- Top wall of a guitar speaker cabinet. It also holds the carrying handle.
- Datum: middle of the inner face; x across, y to the front, z up.
- Corner blocks start at x = ±227.5, flush with z = 0 and 15, 259 deep. Each has a slot 5.2 wide and 12.5 deep, centred on z = 7.5.
- Baffle: faces at y = 95 and 110, edge up to z = 4.5.
- Rear cleat below, held by 4 mm screws at x = ±83, y = -99.5, reaching z = 10.
- Handle at the middle: dish 130 x 85, corners R12; flange 170 x 125 x 4; 3.5 mm screws at x = 0 and ±76, y = ±54. It may stand 3 mm proud.
- A 0.5 mm covering wraps the outside and lines the handle's seat.
- Loads: 1000 N at mid-span, 489 mm between side walls; 200 N lift at the handle.
- 5,000 a year.

The sitter's 1000 N sets the board and the handle sets most of the cuts. I use 15 mm plywood, routed. Even at the handle opening, as a simple beam without help from baffle or cleat, it sees about 23 MPa.

Each end has a tenon 5 thick and 12 long, which leaves 0.2 mm for glue in the slot and 0.5 mm at its end. A groove 15.4 wide and 5 deep takes the baffle.

The dish drops through an opening of 131 x 86. Around it, a rebate of 172 x 127 and 2 deep lets in the flange: lined with the covering, it leaves 0.5 mm of play and the flange stands 2 mm proud. The 13 mm of wood left there takes six 2.5 mm pilots, each loaded with 33 N in a lift.

The outer rim edges are rounded to 10 mm and the inner ones to 2 mm, so that the covering turns over them without a sharp fold.

The part in FreeCAD (millimetres):

```python
"""Top panel."""

import FreeCAD as App
import Part
from FreeCAD import Vector

WIDTH = 520
WALL = 15
DEPTH, VINYL = 260, 0.5
RIM_R, EASE_R = 10, 2  # outer and inner edge of each rim, in the wood
BLOCK, TENON_T, TENON_L = 32, 5, 12  # a grooved moulding makes each round corner, and the walls are tenoned into it
GLUE_LINE, END_PLAY = 0.2, 0.5  # beside a tongue; at the end of a tongue or a sawn strip
GROOVE_DEPTH = 5  # for the baffle
BOX_W = WIDTH - 2 * VINYL
BOX_D = DEPTH - 2 * VINYL
TOP_LENGTH = BOX_W - 2 * BLOCK
HANDLE_L = 170
HANDLE_W = 125
HANDLE_LET_IN = 2  # the flange lies in a rebate, which the vinyl lines
DISH_L = 130
DISH_W = 85
DISH_R = 12
HANDLE_SCREWS = [(x, y) for x in (-76, 0, 76) for y in (-54, 54)]
REAR_SET_IN = 5  # plates and screw heads stay inside the rim
REAR_T = 12
PITCH_X = 166
CLEAT = 25
CLEAT_Y = REAR_SET_IN + REAR_T + 2 * VINYL
CLEAT_MID_Y = CLEAT_Y + CLEAT / 2 - DEPTH / 2
PILOT_D = 3
HANDLE_PILOT_D = 2.5
WALL_PILOT = 11
BAFFLE_T = 15
BAFFLE_FRONT = 240
GROOVE_Y = BAFFLE_FRONT - BAFFLE_T / 2 - DEPTH / 2


def block(length, width, height, x=0, y=0, z=0):
    """A box centred on (x, y), with its underside at z."""
    return Part.makeBox(length, width, height, Vector(x - length / 2, y - width / 2, z))


def edges_along(shape, axis):
    return [e for e in shape.Edges if abs(e.tangentAt(e.FirstParameter).dot(axis)) > 0.999]


def wall_board(length, screw_pitch):
    """A wall with its inner face on z = 0: rounded rims, a tenon at each end, the baffle's groove, pilots for its cleat."""
    tenon_x = (length + TENON_L) / 2
    shoulder_t = WALL - TENON_T
    shoulders = [
        block(TENON_L, DEPTH, shoulder_t, x, 0, z - shoulder_t / 2)
        for x in (-tenon_x, tenon_x)
        for z in (0, WALL)
    ]
    groove = block(length, BAFFLE_T + 2 * GLUE_LINE, GROOVE_DEPTH, y=GROOVE_Y)
    pilots = [
        Part.makeCylinder(PILOT_D / 2, WALL_PILOT, Vector(x, CLEAT_MID_Y, 0))
        for x in (-screw_pitch / 2, screw_pitch / 2)
    ]
    board = block(length + 2 * TENON_L, BOX_D, WALL)
    rims = [e for e in edges_along(board, Vector(1, 0, 0)) if e.CenterOfMass.z > WALL - 0.001]
    board = board.makeFillet(RIM_R, rims)
    rims = [e for e in edges_along(board, Vector(1, 0, 0)) if e.CenterOfMass.z < 0.001]
    board = board.makeFillet(EASE_R, rims)
    return board.cut(shoulders + [groove] + pilots)


def handle_holes(screw_d):
    screws = [Part.makeCylinder(screw_d / 2, WALL, Vector(x, y, 0)) for x, y in HANDLE_SCREWS]
    dish = block(DISH_L + 2 * END_PLAY, DISH_W + 2 * END_PLAY, WALL)
    dish = dish.makeFillet(DISH_R + END_PLAY, edges_along(dish, Vector(0, 0, 1)))
    return [dish] + screws


def handle_rebate(skin):
    """The room for the handle's flange inside a skin; the top's inner face is on z = 0."""
    play = END_PLAY + VINYL - skin
    rebate = block(
        HANDLE_L + 2 * play,
        HANDLE_W + 2 * play,
        HANDLE_LET_IN + VINYL,
        z=WALL - HANDLE_LET_IN + skin,
    )
    return rebate.makeFillet(DISH_R + play, edges_along(rebate, Vector(0, 0, 1)))


result = (
    wall_board(TOP_LENGTH, PITCH_X)
    .cut(handle_rebate(0))
    .cut(handle_holes(HANDLE_PILOT_D))
    .removeSplitter()
)
Part.show(result)
```
